The foremost lens of a microscope objective needs a mount that locates it in the barrel and shows only a slim nose to the specimen. From the flat front of the cell behind, at 0, the barrel's bore is 16.4 ±0.004 up to a lip at 4.7, whose 15.6 mouth ends at 5.5; a nut presses the whole stack against this lip. A triplet 14 across projects forward from the cell behind, its rim to 2.9 and its vertex to 3.5. The lens to be held is 13.2 across, with a rear face of radius 10.6 bulging back to 3.9 and a front land at 7.2. Darkfield light closes in round the nose, 18.3 across at 5.5 and 15.9 at 7.3, and nothing may pass 7.5. The lens is wiped with ethanol; 2,000 a year.

Guidance is the difficulty, because the triplet fills the space behind the lens. I let a skirt reach back over it, bored 14.4 and 3.5 deep, so the rim is 4.7 long instead of 1.2. Less a 0.15 chamfer at each end it bears over 4.4. With 0.007 of play the cell can then tilt by 0.007 / 4.4 = 0.0016 rad, a fifth of what the short rim would allow. The rim is 16.395 and is paired with a gauged barrel.

The front of the rim stops on the barrel's lip. The nose, 15.4 across, passes the mouth with 0.1 all round and stays inside the darkfield light up to its end at 7.3.

The lens's bulging face rests on the edge of a 12.5 bore at 5.94, which puts its vertex at 3.9. It is glued in a 13.24 bore, and a gutter 14.4 across and 0.5 deep round the front takes the glue that closes the joint to dust.

Turned from brass C360 with seat and rim in one chucking, then blackened.

The part in OpenSCAD (millimetres):

```openscad
// Front cell.

$fn = 96;

EDGE = 0.15;
CELL_PLAY = 0.005;
GLUE_PLAY = 0.04;
BARREL_L = 35.2;
BARREL_Z = 0.3;
BARREL_BORE = 16.4;
BARREL_LIP_L = 0.8;
NUT_THREAD_Z = 0.8;
NUT_Z = BARREL_Z + NUT_THREAD_Z;
NUT_L = 2.8;

FRONT_D = 13.2;
FRONT_Z = 33.9;
FRONT_RADIUS = 10.6;
FRONT_CLEAR = 12.5;

REAR_CELL_L = 9.1;
MIDDLE_CELL_L = 10.9;
TRIPLET_CELL_L = 6.1;
FRONT_CELL_L = 7.3;
SKIRT_BORE = 14.4;
SKIRT_L = 3.5;
NOSE_D = 15.4;
GUTTER_D = 14.4;
GUTTER_DEPTH = 0.5;

REAR_CELL_Z = NUT_Z + NUT_L;
MIDDLE_CELL_Z = REAR_CELL_Z + REAR_CELL_L;
TRIPLET_CELL_Z = MIDDLE_CELL_Z + MIDDLE_CELL_L;
FRONT_CELL_Z = TRIPLET_CELL_Z + TRIPLET_CELL_L;
CELL_D = BARREL_BORE - CELL_PLAY;  // nominal; rims and bores are gauged and paired
FRONT_FLANGE_L = BARREL_Z + BARREL_L - BARREL_LIP_L - FRONT_CELL_Z;

// How far a spherical face stands ahead of its vertex at diameter d.
function sag(radius, d) = radius - sqrt(radius^2 - d^2 / 4);

// The seat under the lens's rear face, and the bore that it is glued in.
seat = FRONT_Z + sag(FRONT_RADIUS, FRONT_CLEAR) - FRONT_CELL_Z;
glue_bore = FRONT_D + GLUE_PLAY;

// Outlines as [diameter, z], with a third number where the corner is chamfered.
outside = [
    [CELL_D, 0, EDGE],
    [CELL_D, FRONT_FLANGE_L, EDGE],
    [NOSE_D, FRONT_FLANGE_L],
    [NOSE_D, FRONT_CELL_L, EDGE]
];

// From the front back to the skirt.
inside = [
    [GUTTER_D, FRONT_CELL_L],
    [GUTTER_D, FRONT_CELL_L - GUTTER_DEPTH],
    [glue_bore, FRONT_CELL_L - GUTTER_DEPTH, EDGE],
    [glue_bore, seat],
    [FRONT_CLEAR, seat],
    [FRONT_CLEAR, SKIRT_L],
    [SKIRT_BORE, SKIRT_L],
    [SKIRT_BORE, 0, EDGE]
];

function corner(p) = [p[0] / 2, p[1]];

// The point at a distance from one corner towards another.
function towards(from, to, distance) =
    from + (to - from) / norm(to - from) * distance;

// An outline as [radius, z], each chamfered corner replaced by its two ends.
function chamfered(points) = let (n = len(points)) [
    for (i = [0 : n - 1])
        let (p = points[i], c = corner(p))
        each len(p) > 2
            ? [for (j = [i + n - 1, i + 1]) towards(c, corner(points[j % n]), p[2])]
            : [c]
];

module plain_ring(outside, inside) {
    rotate_extrude()
        polygon(chamfered(concat(outside, inside)));
}

plain_ring(outside, inside);
```
